- Rear half of the white cover on a robot's right upper arm. One a year.
- Datum: the shoulder's axis, and the chest's flank, which is square to it.
- The front half meets it in the plane through the shoulder's axis along the arm.
- Shoulder shaft: 23 mm, enters from the chest side. Inside the cover it has a 38 mm flange, 7 to 14 mm out from the flank, which turns with the arm.
- Bracket inside: a 3 mm plate whose rear face is 26 mm behind the joint plane. It has 3.4 mm holes 58 and 124 mm below the axis, 42 mm out from the flank. M3 threads wait in the front half.
- Also inside: a link 40 mm wide, 14 to 26 mm out from the flank, and a cable 55 mm out.
- Below: the elbow's axis is 240 mm down, and its knuckle takes the cover's edge about 45 mm above that.
- A push can move the arm 1.6 mm towards the chest.
- It carries no arm load, only touch. Indoors.

This is a thin curved shell with two bosses inside, needed once, so it is sintered in nylon, then filled and painted. The wall is 2.5 mm, enough for touch.

The shell starts 3 mm out from the flank, so a push that moves the arm by 1.6 mm still leaves a gap. It reaches 44 mm behind the joint plane, which clears the link and gives the bosses room.

Two 11 mm bosses run from the bracket's rear face to the wall. Each has a 3 mm floor with a 3.4 mm hole, and a 6.6 mm well behind it for the screw's head and the key. The screws clamp both halves onto the bracket, and the edges along the joint need no fastening. Each half stops 0.1 mm short of the joint plane, to leave room for paint. Sintered nylon is only true to about 0.3 mm, so the edges may still meet before the bosses sit on the bracket: try both halves on before painting, and sand the edges until a gap of 0.2 mm shows all along, which the paint needs.

Half of a 27 mm hole clears the shaft by 2 mm. The shaft's flange lies 1.5 mm behind the flat wall, but only about 0.3 mm from it at the top, where the crown curves in. They turn together, so a touch there does no harm, and a high spot can be sanded off. The lower edge is cut at a slant where the knuckle takes over.

The model, in FreeCAD:

```python
"""Arm rear right. The origin is where the shoulder's axis meets the flank; X runs down the arm, Z out from the flank, and the rear is toward -Y."""

import math
import FreeCAD as App
import Part
from FreeCAD import Vector

SEAM = 0.2
SHELL = 2.5
UPPER_ARM = 240
ELBOW_OUT = 42
CARRY = 23
CARRY_SKEW = 18
UPPER_ROWS = [(-46, -44, 44, 3, 70, (3, 5)), (25, -44, 44, 3, 71, (3, 5)), (90, -43, 42, 3, 71, (3, 5)), (160, -40, 39, 3, 67, (3, 4.5)), (225, -38, 37, 3, 63, (3, 4))]
UPPER_CROWN, CROWN_APEX = 42, 0.25
CUFF_UP, CUFF_RISE, CUFF_PITCH = 45, 10, 9  # the upper arm's lower edge, above the elbow
SHAFT_NECK = 23
LINK_T = 3
UPPER_T = 12
LINK_Z = 14
LINK_TOP, LINK_FLANGE_Y = LINK_Z + UPPER_T, 23
ARM_BOSSES = (58, 124)
ARM_BOSS_Z = LINK_TOP + 16
CLEAR = {3: 3.4, 4: 4.5, 5: 5.5, 6: 6.6, 8: 9, 10: 11}  # ISO 273, medium
X, Y, Z = Vector(1, 0, 0), Vector(0, 1, 0), Vector(0, 0, 1)
ELBOW_IN_ARM = App.Placement(Vector(UPPER_ARM, 0, ELBOW_OUT),
                             App.Rotation(Z, CARRY_SKEW) * App.Rotation(Y, -CARRY) * App.Rotation(Z, -CARRY_SKEW))
CUFF = ELBOW_IN_ARM * App.Placement(Vector(-CUFF_UP, 0, 0),
                                    App.Rotation(Y, -CUFF_RISE) * App.Rotation(Z, -CUFF_PITCH) * App.Rotation(Y, 90))  # in the arm; Z toward the elbow


def spline(points, start, end):
    """A cubic spline through points at unit steps, with the given end derivatives."""
    last = len(points) - 1
    factors, partial = [0.0], [start]
    for i in range(1, last):
        w = 1 / (4 - factors[-1])
        partial.append(((points[i + 1] - points[i - 1]) * 3 - partial[-1]) * w)
        factors.append(w)
    slopes = [end]
    for i in reversed(range(last)):
        slopes.append(partial[i] - slopes[-1] * factors[i])
    slopes = slopes[::-1]
    poles = [points[0], points[0] + start * (1 / 3)]
    for i in range(1, last):
        poles.append((points[i] + slopes[i] * (1 / 3)) * 2 - (points[i + 1] - slopes[i + 1] * (1 / 3)))
    poles += [points[-1] - end * (1 / 3), points[-1]]
    curve = Part.BSplineCurve()
    curve.buildFromPolesMultsKnots(poles, [4] + [1] * (last - 1) + [4], [float(k) for k in range(last + 1)], False, 3)
    return curve.toShape()


def section(x, y0, y1, z0, z1, n):
    """A limb's outline across X. n: 2 an ellipse, 6 nearly square; (outer, inner) if they differ."""
    y, half, mid, edges = (y0 + y1) / 2, (y1 - y0) / 2, (z0 + z1) / 2, []
    for high, power in zip((z1 - mid, z0 - mid), n):
        turns = [k * math.pi / 400 for k in range(401)]
        rise = [abs(math.sin(t)) ** (2 / power) if 0 < k < 400 else 0 for k, t in enumerate(turns)]
        fine = [Vector(x, y + half * math.copysign(abs(math.cos(t)) ** (2 / power), math.cos(t)), mid + high * r) for t, r in zip(turns, rise)]
        run = [0.0]
        for a, b in zip(fine, fine[1:]):
            run.append(run[-1] + (b - a).Length)
        points, i = [fine[0]], 0
        for k in range(1, 12):
            s = run[-1] * k / 12
            while run[i + 1] <= s:
                i += 1
            points.append(fine[i] + (fine[i + 1] - fine[i]) * ((s - run[i]) / (run[i + 1] - run[i])))
        points.append(fine[-1])
        way = Vector(0, 0, math.copysign(run[-1] / 12, high))
        edges.append(spline(points, way, way * -1))
    return Part.Wire(edges)


def rounded(row, depth, apex):
    """Rows that close a limb's end over depth, as a dome whose tip lies at that share of its thickness."""
    x, y0, y1, z0, z1, *n = row
    y, z, out = (y0 + y1) / 2, z0 + (z1 - z0) * apex, []
    for f in (0.12, 0.2, 0.3, 0.4, 0.5, 0.6, 0.7, 0.8, 0.87, 0.93, 0.97, 0.99, 1):
        out.append((x + depth * (1 - math.sqrt(1 - f * f)), y + (y0 - y) * f, y + (y1 - y) * f, z + (z0 - z) * f, z + (z1 - z) * f, *n))
    return out


def even(rows, count=26):
    """Rows at even steps, on curves through the given ones that never overshoot them."""
    steps = [math.hypot(b[0] - a[0], max(abs(v - u) for u, v in zip(a[1:5], b[1:5]))) for a, b in zip(rows, rows[1:])]
    rates = [[(v - u) / h for u, v in zip(a, b)] for a, b, h in zip(rows, rows[1:], steps)]
    slopes = [rates[0], *([2 * p * q / (p + q) if p * q > 0 else 0 for p, q in zip(a, b)] for a, b in zip(rates, rates[1:])), rates[-1]]
    out = []
    for i in range(count):
        s, k = i * sum(steps) / (count - 1), 0
        while k < len(steps) - 1 and s > steps[k]:
            s, k = s - steps[k], k + 1
        t, h = s / steps[k], steps[k]
        out.append([(1 + 2 * t) * (1 - t) ** 2 * a + t * (1 - t) ** 2 * h * p + t * t * (3 - 2 * t) * b + t * t * (t - 1) * h * q
                    for a, b, p, q in zip(rows[k], rows[k + 1], slopes[k], slopes[k + 1])])
    return out


def limb(rows, wall=0.0, start=0, end=0, apex=0.5):
    """A smooth body along X through rows, its ends domed over start and end, or open. With wall: the room inside it."""
    rows = [(x, y0 + wall, y1 - wall, z0 + wall, z1 - wall, *(n if isinstance(n, tuple) else (n, n))) for x, y0, y1, z0, z1, n in rows]
    for way, depth in ((1, start), (-1, end)):
        first, *rest = rows[::way]
        first = (first[0] + way * (wall if depth else -bool(wall)), *first[1:])
        rows = ((rounded(first, way * (depth - wall), apex) if depth else [first]) + rest)[::way]
    return Part.makeLoft([section(*r[:5], r[5:]) for r in even(rows)], True, False, False, 8)


def peg(d, length, at, along=Z):
    """A cylinder from a point along a direction."""
    return Part.makeCylinder(d / 2, length, at, along)


def upper_arm_body(wall=0.0):
    return limb(UPPER_ROWS, wall, start=UPPER_CROWN, apex=CROWN_APEX)


def upper_arm_shell():
    shell = upper_arm_body().cut(upper_arm_body(SHELL))
    above_cuff = Part.makeBox(800, 800, 800, Vector(-400, -400, -800)).transformed(CUFF.toMatrix())
    return shell.common(above_cuff).cut(peg(SHAFT_NECK + 4, 14, Vector(0, 0, 0)))


def bosses(body, places, along, d):
    """Bosses from places to the middle of a shell's wall."""
    room = body(SHELL / 2)
    return [peg(d, 120, at, along).common(room) for at in places]


def screw_well(at, along, floor=3):
    """A clearance hole through a boss's floor, and room for the head and the driver behind it."""
    hole = peg(CLEAR[3], floor + 2, at - along, along)
    return hole.fuse(peg(6.6, 120 - floor, at + along * floor, along))


def make_arm_rear_left():
    places = [Vector(x, LINK_FLANGE_Y + LINK_T, ARM_BOSS_Z) for x in ARM_BOSSES]
    half = Part.makeBox(800, 400, 800, Vector(-400, SEAM / 2, -400))
    arm = upper_arm_shell().common(half)
    for boss in bosses(upper_arm_body, places, Y, 11):
        arm = arm.fuse(boss)
    for at in places:
        arm = arm.cut(screw_well(at, Y))
    return arm


def make_arm_rear_right():
    return make_arm_rear_left().mirror(Vector(0, 0, 0), Y)


result = make_arm_rear_right()
Part.show(result)
```
